A 24 kg press stands on three of these and a port block of the same height. Two of them also hold the ends of an axle, from which the press is hung. The third is the same part.

Datum: on the ground, below the axle's centre; x along the leg, the axle along y.
- The press's underside is at z 52. It has an M8 thread above x -15, 13 mm deep, and a hole for a 4 mm locating pin above x 5; the pin is 20 mm long, half in each piece.
- The axle's end is 11.8 mm across, at z 26, and is 18.2 mm long.
- The leg may reach from x -32 to 12.

Hanging puts about 120 N on each of two legs. Rough ground, mud. 1,200 a year.

The loads are small, so stiffness and simple machining decide. Each leg is a C45 block, 52 mm high, 40 long and 18 thick, milled from bar and blackened.

One M8 screw from below holds it, and the pin next to it keeps it from turning. The screw's head sits 12 mm up in a 14 mm counterbore, clear of the ground; a 50 mm screw then reaches 10 mm into the press.

The axle hole is 12 mm, lightly countersunk on both sides, so the leg fits on either end of the axle. It lies beside the screw and below the pin, at half height, with metal all round. The nose is bevelled 8 by 6 mm on both corners. Stock tools make every hole.

The model, in OpenSCAD:

```openscad
// Leg.

$fn = 96;

EDGE = 0.5;
PIN_L = 20;
LEG_H = 52;
LEG_T = 18;
LEG_NOSE = -29;
LEG_HEEL = 11;
LEG_BEVEL = [8, 6];
LEG_SCREW_X = -15;
LEG_PIN_X = 5;
PIN_D = 4;
M8_SINK = 12;
AXLE_Z = 26;
AXLE_HOLE = 12;
M8_CLEAR = 9;
M8_COUNTERBORE = 14;
eps = 0.01;

// The length of a drill's point.
function point(d, angle = 140) = d / 2 / tan(angle / 2);

// A drilled hole, down from z = 0.
module blind(d, depth, angle = 140) {
    rotate_extrude()
        polygon([
            [0, eps],
            [0, -depth - point(d, angle)],
            [d / 2, -depth],
            [d / 2, eps]
        ]);
}

// A through hole along z, centred, with both rims chamfered by edge.
module chamfered_hole(d, length, edge) {
    r = d / 2;
    h = length / 2;
    rotate_extrude()
        polygon([
            [0, -h - eps],
            [r + edge + eps, -h - eps],
            [r, -h + edge],
            [r, h - edge],
            [r + edge + eps, h + eps],
            [0, h + eps]
        ]);
}

module leg_profile() {
    polygon([
        [LEG_HEEL, -LEG_T / 2],
        [LEG_HEEL, LEG_T / 2],
        [LEG_NOSE + LEG_BEVEL[0], LEG_T / 2],
        [LEG_NOSE, LEG_T / 2 - LEG_BEVEL[1]],
        [LEG_NOSE, -LEG_T / 2 + LEG_BEVEL[1]],
        [LEG_NOSE + LEG_BEVEL[0], -LEG_T / 2]
    ]);
}

module leg() {
    difference() {
        linear_extrude(LEG_H) leg_profile();

        // Axle
        translate([0, 0, AXLE_Z])
            rotate([90, 0, 0])
                chamfered_hole(AXLE_HOLE, LEG_T, EDGE);

        // M8 screw, its head sunk from below
        translate([LEG_SCREW_X, 0, -eps]) {
            cylinder(d = M8_CLEAR, h = LEG_H + 2 * eps);
            cylinder(d = M8_COUNTERBORE, h = M8_SINK + eps);
        }

        // Pin
        translate([LEG_PIN_X, 0, LEG_H])
            blind(PIN_D, PIN_L / 2);
    }
}

leg();
```
